Design the piece that seats the spring and guides the slider of a rail catch, inside a steel hood on the back of a power supply. Datum: case back (h), underside (z), middle (y); mm.

- Hood inside: 25.8 wide at h 0, sloping at 45° to 17.2 at h 4.3; z 5 to 51, then an open gap to z 53. Close its upper end.
- Hood roof: 1.21 thick, with an opening at least 12.4 wide from z 9.2 to 42.
- A screw land, 8.2 across, is centred at z 56.4.
- Spring: 4.6 outside, axis at h 3.4, upper end at z 27, 16.3 long at rest. A tongue 4.6 wide presses it 4 further, from 13 to 26 N.
- Slider: underside at h 5.71. Four legs, 0.76 thick, outer faces at y ±8.41, ends at h 1.8; z 15.2 to 25.7 and 37 to 47.5.
- Stop the slider after 4 downward; the hand pulls with 40 N.

Spring seat, runners, stop and end cap fit in one moulding. I choose PA6-GF30: it slides on steel and is stiff enough for the stop.

The spring lies in a trough 5 mm wide, 0.2 mm clear on each side, whose end wall is at z 10.7. The trough rises to h 5.31, into the roof's opening, so its end bears on the opening's lower edge. All 40 N goes there, over 7.8 × 1.0 mm, or about 5 MPa. No screw is needed.

The stop is a wall at z 33, 4 mm below the upper legs. Two ribs lead its load to the trough and stay 0.4 mm clear of the spring's tongue. Runners at h 1.7 carry the legs with 0.1 mm of play.

The floor is 1 mm thick and notched round the screw land. A sloped head fills the hood's upper end. Everything rises from the floor, so a plain two-plate mould works.

CAD program (FreeCAD, mm):

```python
"""Spring holder. Lies on its floor, y along the slider."""

import math

import FreeCAD as App
import Part
from FreeCAD import Vector

BRACKET_T = 1.21
BRACKET_SCREWS = [(9, 76.1), (0, 56.4)]
HOOD_W = 25.8
HOOD_H = 4.3
HOOD_TOP = 51
HOOD_SLOT, SCREW_LAND = 2, 4.1
SLIDER_T = 0.76
SLIDER_R = 0.4
SLIDER_W = 14.5
PLAY, TRAVEL = 0.2, 4
GUIDE_PLAY = 0.1
LEG_TOPS, LEG_W = (42, 20.2), 5
LEG_Y = SLIDER_W / 2 + SLIDER_R + SLIDER_T
TOE_X, TOE_L = 1.8, 5.5  # toes run under the hood
WINDOW = 8.8
WINDOW_TOP = 29.2
SPRING_D = 4.6
SPRING_TOP = 27
SPRING_L = 16.3
HOLDER_FLOOR, HOLDER_WALL, STOP_H, STOP_L, HEAD_STEP = 1, 1.4, 2.8, 5, (12, 0.6, 1.3)
DRAFT = 0.5


def span(x0, x1, y0, y1, z, height, radius=0):
    """A block by its edges, with its upright edges rounded."""
    block = Part.makeBox(abs(x1 - x0), abs(y1 - y0), height, Vector(min(x0, x1), min(y0, y1), z))
    if radius:
        block = block.makeFillet(radius, [e for e in block.Edges if e.BoundBox.ZLength > height / 2])
    return block


def along_x(x0, x1, *corners):
    """A prism from x0 to x1 with corners (y, z)."""
    points = [Vector(x0, y, z) for y, z in corners]
    return Part.Face(Part.makePolygon(points + points[:1])).extrude(Vector(x1 - x0, 0, 0))


def along_y(y0, y1, *corners):
    """A prism from y0 to y1 with the right half of its corners (x, z)."""
    points = [Vector(x, y0, z) for x, z in corners]
    points += [Vector(-x, y0, z) for x, z in reversed(corners)]
    return Part.Face(Part.makePolygon(points + points[:1])).extrude(Vector(0, y1 - y0, 0))


foot, seat = HOOD_W / 2 - 2 * PLAY, SPRING_TOP - SPRING_L
trough, top = SPRING_D / 2 + PLAY, HOOD_H - PLAY

floor = span(HOLDER_FLOOR - foot, foot - HOLDER_FLOOR, seat - HOLDER_WALL, HOOD_TOP + HOOD_SLOT - PLAY,
             0, HOLDER_FLOOR, 1.8)
floor = floor.cut(Part.makeCylinder(SCREW_LAND + PLAY, HOLDER_FLOOR + 2, Vector(*BRACKET_SCREWS[1], -1)))

# stepped head that closes the hood
head = along_y(HOOD_TOP - 2 * HOLDER_WALL, HOOD_TOP + HOLDER_WALL,
               (foot - HOLDER_FLOOR, HOLDER_FLOOR), (foot - top, top))
head = head.makeFillet(1, [e for e in head.Edges
                           if e.CenterOfMass.z > top - 0.01 and abs(e.CenterOfMass.x) > 1])
lean = (top - HOLDER_FLOOR) * math.tan(math.radians(1))
head = head.common(along_x(-foot, foot,
                           (HOOD_TOP - HOLDER_WALL, HOLDER_FLOOR), (HOOD_TOP, HOLDER_FLOOR),
                           (HOOD_TOP - lean, top), (HOOD_TOP - HOLDER_WALL + lean, top)))
step = span(-HEAD_STEP[0] / 2, HEAD_STEP[0] / 2, HOOD_TOP - HEAD_STEP[1], HOOD_TOP + HEAD_STEP[1],
            HOLDER_FLOOR, HEAD_STEP[2], 0.4)

# trough whose end seats the spring
rim = BRACKET_T + top
lean = (rim - HOLDER_FLOOR) * math.tan(math.radians(DRAFT))
back, front = seat - HOLDER_WALL, WINDOW_TOP - WINDOW - 2
walls = along_y(back - 1, front + 1,
                (trough + HOLDER_WALL, HOLDER_FLOOR), (trough + HOLDER_WALL - lean, rim))
walls = walls.common(along_x(-foot, foot,
                             (back, HOLDER_FLOOR), (front, HOLDER_FLOOR), (front - lean, rim), (back + lean, rim)))
# the drafted hollow, with a sliver of a cone in each inner corner
hollow = [
    along_y(seat, front + 1, (trough, HOLDER_FLOOR), (trough + lean, rim)),
    along_x(-trough, trough, (seat, HOLDER_FLOOR), (seat, rim), (seat - lean, rim)),
]
for x, turn in ((trough, -90), (-trough, 180)):
    corner = Vector(x, seat, HOLDER_FLOOR)
    cone = Part.makeCone(0, lean, rim - HOLDER_FLOOR, corner, Vector(0, 0, 1), 90)
    hollow.append(cone.rotated(corner, Vector(0, 0, 1), turn))
walls = walls.cut(hollow[0].multiFuse(hollow[1:]))

# stop under the upper legs, with buttresses, and ribs that lead its load to the trough
stop = LEG_TOPS[0] - LEG_W - TRAVEL
parts = [head, step, walls, span(-LEG_Y, LEG_Y, stop - HOLDER_WALL, stop, HOLDER_FLOOR, STOP_H)]
for side in (1, -1):
    parts.append(span(side * (LEG_Y - HOLDER_WALL), side * LEG_Y, stop - STOP_L, stop, HOLDER_FLOOR, STOP_H))
    parts.append(span(side * (trough + PLAY), side * (trough + HOLDER_WALL - 0.1), seat, stop,
                      HOLDER_FLOOR, STOP_H))

# runners that carry the slider's legs over their whole travel
for side in (1, -1):
    parts.append(span(side * (LEG_Y - SLIDER_T - 2 * PLAY), side * (LEG_Y + 2 * PLAY),
                      seat - PLAY, LEG_TOPS[0] + TOE_L + PLAY,
                      HOLDER_FLOOR, TOE_X - GUIDE_PLAY - HOLDER_FLOOR, 0.5))

result = floor.multiFuse(parts).removeSplitter()
Part.show(result)
```
